Of the two upright posts in a small robot's spine, this is the rear one. An upper body of 3 kg slides down over both. Heights are from the post's lower end.

- The upper body's sockets take a post 22 mm square, with its top at 498 mm.
- The lowest 70 mm stand in a plastic block. The block's face is in front of the post and has M4 threads at 12 and 54 mm. The post must be drawn tight against it; the screw heads are 7 mm across, and a driver can come only from behind.
- A plastic sleeve higher up is held by a 3.5 mm tapping screw from the left, at 106 mm.
- Worst load: 30 N down and a 20 N push at the top.
- It may weigh 0.2 kg at most, is visible, and is used indoors.
- 100 a year.

Stock square tube of aluminium 6063-T6, 22 mm with a 1.5 mm wall, needs only sawing, drilling and a black coat. It weighs 123 mm² × 498 mm × 2.7 g/cm³ = 0.165 kg. The same tube in steel would weigh 0.48 kg.

Strength is no concern. At the upper screw's holes, the weakest section, the 20 N push gives 20 × 444 = 8.9 N m and about 16 N/mm². Above the block the top moves about 0.9 mm.

The screws must clamp the front wall alone; through both walls they would squeeze the tube. So the front wall has 4.5 mm holes at 12 and 54 mm, and the rear wall has 8 mm holes opposite, through which the 7 mm heads and the driver pass. The heads then seat inside, on the front wall.

A 2.7 mm pilot hole in the left wall at 106 mm takes the sleeve's tapping screw.

The part in build123d (millimetres):

```python
"""Rear tube."""

from build123d import *

M4_HOLE = 4.5
TUBE = 22
TUBE_WALL = 1.5
TUBE_R = 0.8
TUBE_Z = 44
REAR_TUBE_L = 498
TUBE_BOLT_Z, TUBE_ACCESS, TUBE_SCREW_Z, TUBE_PILOT = (56, 98), 8, 150, 2.7
UP = (Align.CENTER, Align.CENTER, Align.MIN)
DOWN = (Align.CENTER, Align.CENTER, Align.MAX)
length = REAR_TUBE_L
way = -1

# The edges of both ends and of the holes are brushed and broken 0.3 before the coat; they are drawn sharp
with BuildPart() as part:
    with BuildSketch():
        RectangleRounded(TUBE, TUBE, TUBE_R)
        Rectangle(TUBE - 2 * TUBE_WALL, TUBE - 2 * TUBE_WALL, mode=Mode.SUBTRACT)
    extrude(amount=length)
    with Locations(*[Plane((0, 0, z - TUBE_Z), z_dir=(0, way, 0)) for z in TUBE_BOLT_Z]):
        Cylinder(M4_HOLE / 2, TUBE, align=DOWN, mode=Mode.SUBTRACT)
        Cylinder(TUBE_ACCESS / 2, TUBE, align=UP, mode=Mode.SUBTRACT)
    with Locations(Plane.YZ.offset(-TUBE / 2)):
        with Locations((0, TUBE_SCREW_Z - TUBE_Z)):
            Cylinder(TUBE_PILOT / 2, TUBE / 2, align=UP, mode=Mode.SUBTRACT)

result = part.part
```
